This is the rear half of the cover over a robot's forearm, from elbow to mid-forearm. It hides joint and cables and keeps fingers out.

Measure x along the forearm's centre line from abreast of the elbow, y to the rear, z along the elbow axis, which lies at y = -20. The bracket's flank at y = 16 has M3 threads, 6 deep, at x 68, z 20 and x 95, z -11. The elbow's barrel, 81 mm across, turns about the axis below z = 24.5. The bracket's round end reaches z = 38. From x = 115 a 68 mm joint fills the middle.

A cap closes a 58 mm opening round the elbow axis. It rests at z = 42 and catches 2 mm below. The front half meets yours at y = 0, and at y = -20 beside the elbow. The next cover, 78 mm across, turns from x = 190.5 on. Eighty a year.

A thin shell with a changing section, inner bosses and a round end suits sintering in PA12. At 80 a year a mould for this one shape would cost more than it saves.

The wall is 2 mm, which is also what the cap's catch needs at its opening. The outside runs from a disc over the elbow into a spindle that ends 78 mm across, flush with the next cover and 1 mm short of it. Round the elbow's barrel it keeps 1 mm of air.

The seam edge stands back 0.2 mm, half of the gap between the two covers. It jogs so that it passes through the elbow axis, and each half holds half of the cap's opening.

Two bosses reach in to the bracket's flank. The screw heads sit deep in them on 2.5 mm of nylon, out of the way of hands.

The model, in CadQuery:

```python
"""Link 4 rear cover."""

import math
import cadquery as cq

CLEAR = 3.4  # clearance hole for M3, ISO 273
WALL = 2  # sintered covers of the arms
SEAM = 0.4  # gap between two covers
SIDE, BARREL = 28, 40.5  # the large joint's side plate and barrel radius
ROLL_SEAM = 190
ELBOW_OFFSET = -20
SIDE_H, CAP_R = 14, 29  # side plate's cover over the output face; round cap
ARM_ROWS = [
    (12, -32, 17, 12, 41.5, 5, 2.4),
    (48, -29, 27, -6, 41.8, 4.6, 2.2),
    (78, -34, 34, -25, 40.5, 2.9, 2.1),
    (106, -38.5, 38.5, -38, 39.5, 2.1, 2.1),
    (150, -40, 40, -40, 40, 2, 2),
    (ROLL_SEAM - 0.5, -39, 39, -39, 39, 2, 2),
]
PITCH_AT = (0, ELBOW_OFFSET)
BEAM = 16
COVER_SCREWS = [(68, 20), (95, -11)]
BOSS_D, BOSS_BORE, BOSS_FLOOR = 8.8, 6.2, 2.5


def section(x, y0, y1, z0, z1, above, below):
    """A closed outline across x. Fullness 2 is an ellipse, 6 nearly square."""
    y, half, mid, edges = (y0 + y1) / 2, (y1 - y0) / 2, (z0 + z1) / 2, []
    for high, power in ((z1 - mid, above), (z0 - mid, below)):
        turns = [k * math.pi / 200 for k in range(201)]
        fine = [
            (
                y + half * math.copysign(abs(math.cos(t)) ** (2 / power), math.cos(t)),
                mid + high * (math.sin(t) ** (2 / power) if 0 < k < 200 else 0),
            )
            for k, t in enumerate(turns)
        ]
        run = [0]
        for a, b in zip(fine, fine[1:]):
            run.append(run[-1] + math.dist(a, b))
        points = [fine[0]]
        for k in range(1, 12):
            s = run[-1] * k / 12
            i = sum(r <= s for r in run) - 1
            t = (s - run[i]) / (run[i + 1] - run[i])
            points.append(tuple(a + (b - a) * t for a, b in zip(fine[i], fine[i + 1])))
        points.append(fine[-1])
        ways = [cq.Vector(0, 0, math.copysign(run[-1] / 12, way * high)) for way in (1, -1)]
        edges.append(
            cq.Edge.makeSpline([cq.Vector(x, *p) for p in points], tangents=ways, parameters=list(range(13)), scale=False)
        )
    return cq.Wire.assembleEdges(edges)


def even(rows, count):
    """Rows at even steps, on curves that pass through the given ones and never overshoot them."""
    steps = [math.hypot(b[0] - a[0], max(abs(v - u) for u, v in zip(a[1:5], b[1:5]))) for a, b in zip(rows, rows[1:])]
    rates = [[(v - u) / h for u, v in zip(a, b)] for a, b, h in zip(rows, rows[1:], steps)]
    slopes = [
        rates[0],
        *([2 * p * q / (p + q) if p * q > 0 else 0 for p, q in zip(a, b)] for a, b in zip(rates, rates[1:])),
        rates[-1],
    ]
    out = []
    for i in range(count):
        s, k = i * sum(steps) / (count - 1), 0
        while k < len(steps) - 1 and s > steps[k]:
            s, k = s - steps[k], k + 1
        t, h = s / steps[k], steps[k]
        out.append([
            (1 + 2 * t) * (1 - t) ** 2 * a + t * (1 - t) ** 2 * h * p + t * t * (3 - 2 * t) * b + t * t * (t - 1) * h * q
            for a, b, p, q in zip(rows[k], rows[k + 1], slopes[k], slopes[k + 1])
        ])
    return out


def body(rows, wall=0, ends=(2, 1), sections=14):
    """A smooth solid along x through rows. With wall, the room inside it, its two ends moved along x by ends."""
    rows = even(rows, sections)
    if wall:
        pairs = [(rows[max(k - 1, 0)], rows[min(k + 1, len(rows) - 1)]) for k in range(len(rows))]
        rows = [
            [
                r[0],
                *(r[i] + wall * math.hypot(1, (b[i] - a[i]) / (b[0] - a[0])) * (1 if i % 2 else -1) for i in range(1, 5)),
                *r[5:],
            ]
            for r, (a, b) in zip(rows, pairs)
        ]
        rows[0][0] += ends[0]
        rows[-1][0] += ends[1]
    return cq.Workplane(obj=cq.Solid.makeLoft([section(*r) for r in rows]))


def drum(r, z0, z1, edge):
    """A barrel about z, rounded at its end z1."""
    return cq.Workplane("XY", origin=(*PITCH_AT, z0)).circle(r).extrude(z1 - z0).faces(">Z").edges().fillet(edge)


def limb(wall=0):
    """The link's outer body, or with wall the room inside it: a spindle that ends in the disc over a side plate."""
    joint = cq.Workplane("XY", origin=(*PITCH_AT, -70)).circle(BARREL + 1 + wall).extrude(SIDE - 2.5 + wall + 70)
    disc = drum(BARREL - wall, SIDE - 2.5 - wall / 4, SIDE + SIDE_H - wall, 7 - wall)
    return body(ARM_ROWS, wall).cut(joint).union(disc)


def screws(d, start):
    """Cylinders of diameter d at the cover's screws, from start outwards along y."""
    spots = [(z, x) for x, z in COVER_SCREWS]
    return cq.Workplane("ZX", origin=(0, start, 0)).pushPoints(spots).circle(d / 2).extrude(70 - start)


room = limb(WALL).cut(screws(BOSS_D, BEAM))
shell = (
    limb()
    .cut(room)
    .cut(screws(CLEAR, 0))
    .cut(screws(BOSS_BORE, BEAM + BOSS_FLOOR))
    .cut(cq.Workplane("XY", origin=(*PITCH_AT, SIDE + 5)).circle(CAP_R).extrude(70 - SIDE - 5))
)

# Half a link's cover; the seam runs along the limb and jogs to pass through the bending axis.
x, y = PITCH_AT
jog = CAP_R + 3
seam = [(x - 60, y), (x + jog, y), (x + jog + 26, 0), (x + 220, 0)]
half = (
    cq.Workplane("XY")
    .polyline([(u, v + SEAM / 2) for u, v in seam] + [(x + 220, 90), (x - 60, 90)])
    .close()
    .extrude(90, both=True)
)
cover = shell.intersect(half)

# The piece itself, without the offcuts that trimming leaves.
result = cq.Workplane(obj=max(cover.solids().vals(), key=lambda s: s.Volume()))
```
